In a pick-and-place unit, one part links a horizontal ball-rail carriage to the vertical air cylinder that it carries. Take the centre of the carriage's mounting face as the datum. The carriage has four M4 threads, 5 mm deep, on a 26 mm square. The vertical cylinder is 64 mm wide and lies flat against the part's front, from 61 mm below the datum to 35 mm above it. Its M5 through-screws sit 12.5 mm to each side, 50 mm below and 25 mm above. A horizontal cylinder, on the right as seen from the front, pushes and pulls with up to 121 N through an M8 stud 12 mm long, level with the datum and 7.5 mm in front of the carriage. At each end of the 150 mm travel a 10 mm shock absorber meets the part's side, 25 mm above that stud's axis. Two are made a year.

Everything meets on a flat face or a square side, so this is a plain block: 6061-T6, 70 x 100 x 15 mm, milled and anodised.

The 15 mm thickness puts the M8 stud in mid-plate, with 3.5 mm of metal on each side of the thread. The thread is 14 mm deep for the 12 mm stud.

The vertical cylinder covers the carriage screws, so their M4 heads are sunk 7.5 mm. A 7.5 mm web remains under them, and a 12 mm screw then enters the carriage by 4.5 mm of its 5. The cylinder's four M5 threads go right through the plate.

The sides are 35 mm from the centre and stay plain where the shock absorbers strike. There the stop acts 25 mm above the push: 121 x 0.025 = 3 N m, which the carriage takes.

The model, in FreeCAD:

```python
"""Cross plate. The datum, the centre of the carriage's mounting face, lies at (0, 47, 290); z points up, and the front faces -y."""

import FreeCAD as App
import Part
from FreeCAD import Vector

LEFT = Vector(-1, 0, 0)
BACK = Vector(0, 1, 0)
PITCH = {4: 0.7, 5: 0.8, 6: 1, 8: 1.25, 10: 1.5, 12: 1.75, 16: 2, 20: 2.5}  # ISO metric coarse
CLEARANCE = {4: 4.5, 5: 5.5, 6: 6.6, 8: 9, 10: 11}  # ISO 273 medium
COUNTERBORE = {4: 8, 5: 10, 6: 11, 8: 14}
PILLAR_Y = 90
PLATE_T = 15
FACE_Y = PILLAR_Y - PLATE_T
GUIDE_H = 28
CARRIAGE_HOLES = 26
CARRIAGE_Y = FACE_Y - GUIDE_H
BEAM_Z = (245, 335)
BEAM_MID = sum(BEAM_Z) / 2
CROSS_X = 35
CROSS_Z = (225, 325)
CROSS_Y = CARRIAGE_Y - PLATE_T
LIFT_SCREWS_X = (-12.5, 12.5)
LIFT_SCREWS_Z = (240, 315)


def clear(at, along, m, wall, sunk):
    """A screw's clearance hole, counterbored so deep."""
    hole = Part.makeCylinder(CLEARANCE[m] / 2, wall, Vector(*at), along)
    return hole.fuse(Part.makeCylinder(COUNTERBORE[m] / 2, sunk, Vector(*at), along))


def tapped(at, along, m, thread, through=True):
    hole = Part.makeCylinder(m / 2, thread, Vector(*at), along)
    if through:
        return hole
    pitch = PITCH[m]
    d = round(m - pitch + 0.01, 1)
    return hole.fuse(Part.makeCylinder(d / 2, thread + 2 * pitch, Vector(*at), along))


def about(size, middle=0):
    return middle - size / 2, middle + size / 2


def grid(u, v, middle=(0, 0)):
    return [(a, b) for a in about(u, middle[0]) for b in about(v, middle[1])]


CROSS_SCREWS = grid(CARRIAGE_HOLES, CARRIAGE_HOLES, (0, BEAM_MID))
LIFT_SCREWS = [(x, z) for x in LIFT_SCREWS_X for z in LIFT_SCREWS_Z]
REACH_Y = CARRIAGE_Y - PLATE_T / 2
PLATE_WEB = 7.5
CROSS_PLATE_HOLES = ([clear((x, CROSS_Y, z), BACK, 4, PLATE_T, PLATE_T - PLATE_WEB) for x, z in CROSS_SCREWS]
                     + [tapped((x, CROSS_Y, z), BACK, 5, PLATE_T) for x, z in LIFT_SCREWS]
                     + [tapped((CROSS_X, REACH_Y, BEAM_MID), LEFT, 8, 14, False)])
r = 2

piece = Part.makeBox(2 * CROSS_X, PLATE_T, CROSS_Z[1] - CROSS_Z[0], Vector(-CROSS_X, CROSS_Y, CROSS_Z[0]))
corners = [e for e in piece.Edges if abs(e.Length - PLATE_T) < 0.01]
piece = piece.makeFillet(r, corners)
for hole in CROSS_PLATE_HOLES:
    piece = piece.cut(hole)

result = piece.removeSplitter()
Part.show(result)
```
